Customers clamp their vacuum hose to this part at the back of an oven. Lengths are from the rear panel's outer face, along the port's axis.

1. Outside: a KF25 flange to ISO 2861, 40 mm across, with a 3 mm rim, a back sloping at 15 degrees and a recess of 26.2 x 2.5 mm. A hand-tightened clamp closes round it and needs some 15 mm of free length behind it.
2. The panel is 1.21 mm steel with a 20.5 mm hole.
3. Inside: a 10 x 1 mm stainless tube, which ends 8 mm from the datum. The joint must be vacuum-tight and need no service. The passage may not be narrower than the tube's.
4. Under vacuum a 25 mm hose pulls outward with about 50 N.
5. Water and alcohol vapour pass through.
6. 2,000 a year.

Flange, bulkhead and tube joint share one axis, so I turn them as one piece of stainless 304. That leaves no extra joint to leak, and the tube can be welded to it.

Outside, a 32 mm collar, 3 mm thick, bears on the panel round the hole. A 26 mm neck leads to the flange, whose face is at 28. Between collar and flange back are 20 mm for the clamp.

Through the panel goes an M20 x 1.5 thread for a nut; it resists the hose's 50 N easily. The thread starts 3 mm behind the collar, so a 2 mm washer goes under the nut and brings it on to full thread.

The inner end is a plain neck, 13 mm across, with a socket 10.1 wide and 6 deep. Its wall is 1.45 mm, near the tube's 1 mm, so both melt evenly in the weld. The bore is 8 mm, as in the tube, and opens to 20 mm toward the flange.

The model, in build123d:

```python
"""Pump port. ISO 2861 KF25 flange on an M20 x 1.5 bulkhead."""

import math
from collections import namedtuple
from build123d import *

RIGHT = (1, 0, 0)
BACK = (0, 1, 0)
UP = (0, 0, 1)
DOWN = (0, 0, -1)
Thread = namedtuple("Thread", "name d pitch drill")
M20_FINE = Thread("M20 x 1.5", 20, 1.5, 18.5)
DRILL_POINT = 140
PUMP_PIPE = 10
PIPE_WALL = 1
PORT_SHANK = 14
PORT_L = 28
PORT_SOCKET = 6
PORT_COLLAR, PORT_COLLAR_H, PORT_NECK, PORT_MOUTH, PORT_MOUTH_L, WELD_NECK, WELD_NECK_L = 32, 3, 26, 20, 20, 13, 4
KF_D, KF_RIM, KF_RECESS, KF_RECESS_L, KF_BACK = 40, 3, 26.2, 2.5, 15  # ISO 2861 KF25
PORT_SOCKET_D = PUMP_PIPE + 0.1


def at(point, way=UP, x_dir=None):
    """The place whose z axis points along way."""
    return Plane(point, x_dir or (BACK if way[0] else RIGHT), way).location


def disc(d, z0, z1, mode=Mode.ADD):
    with Locations((0, 0, (z0 + z1) / 2)):
        Cylinder(d / 2, abs(z1 - z0), mode=mode)


def drill(points, way, d, depth):
    with Locations(*[at(point, way) for point in points]):
        Cylinder(d / 2, depth, align=(Align.CENTER, Align.CENTER, Align.MIN), mode=Mode.SUBTRACT)


def cone(points, way, d, angle=90, depth=0):
    """A countersink, or at some depth a drill's point."""
    with Locations(*[at(Vector(point) + Vector(way) * depth, way) for point in points]):
        Cone(d / 2, 0, point_length(d, angle), align=(Align.CENTER, Align.CENTER, Align.MIN), mode=Mode.SUBTRACT)


def point_length(d, angle=DRILL_POINT):
    return d / 2 / math.tan(math.radians(angle / 2))


def blind(points, way, d, depth):
    drill(points, way, d, depth)
    cone(points, way, d, DRILL_POINT, depth)


def threaded_end(size, shoulder, tip):
    """Corners of a male thread for turn(): its relief at the shoulder, its chamfer at the tip."""
    way, root = math.copysign(1, tip - shoulder), size.d - 1.4 * size.pitch
    relief = shoulder + way * 2 * size.pitch
    return (root, shoulder), (root, relief), (size.d, relief), (size.d, tip - way * (size.d - root) / 2), (root, tip)


def turn(*profile, mode=Mode.ADD):
    """Revolves corners given as (diameter, z) about z."""
    with BuildSketch(Plane.XZ) as section:
        Polygon(*[(d / 2, z) for d, z in profile], align=None)
    revolve(section.sketch, Axis.Z, mode=mode)


rim = PORT_L - KF_RIM
root, thread_tip = rim - (KF_D - PORT_NECK) / 2 * math.tan(math.radians(KF_BACK)), WELD_NECK_L - PORT_SHANK
with BuildPart() as port:
    turn((0, PORT_L), (KF_D, PORT_L), (KF_D, rim), (PORT_NECK, root), (PORT_NECK, PORT_COLLAR_H), (PORT_COLLAR, PORT_COLLAR_H), (PORT_COLLAR, 0),
         *threaded_end(M20_FINE, 0, thread_tip), (WELD_NECK, thread_tip), (WELD_NECK, -PORT_SHANK), (0, -PORT_SHANK))
    disc(PUMP_PIPE - 2 * PIPE_WALL, -PORT_SHANK, PORT_L, Mode.SUBTRACT)
    blind([(0, 0, PORT_L)], DOWN, PORT_MOUTH, PORT_MOUTH_L)
    drill([(0, 0, PORT_L)], DOWN, KF_RECESS, KF_RECESS_L)
    drill([(0, 0, -PORT_SHANK)], UP, PORT_SOCKET_D, PORT_SOCKET)

result = port.part
```
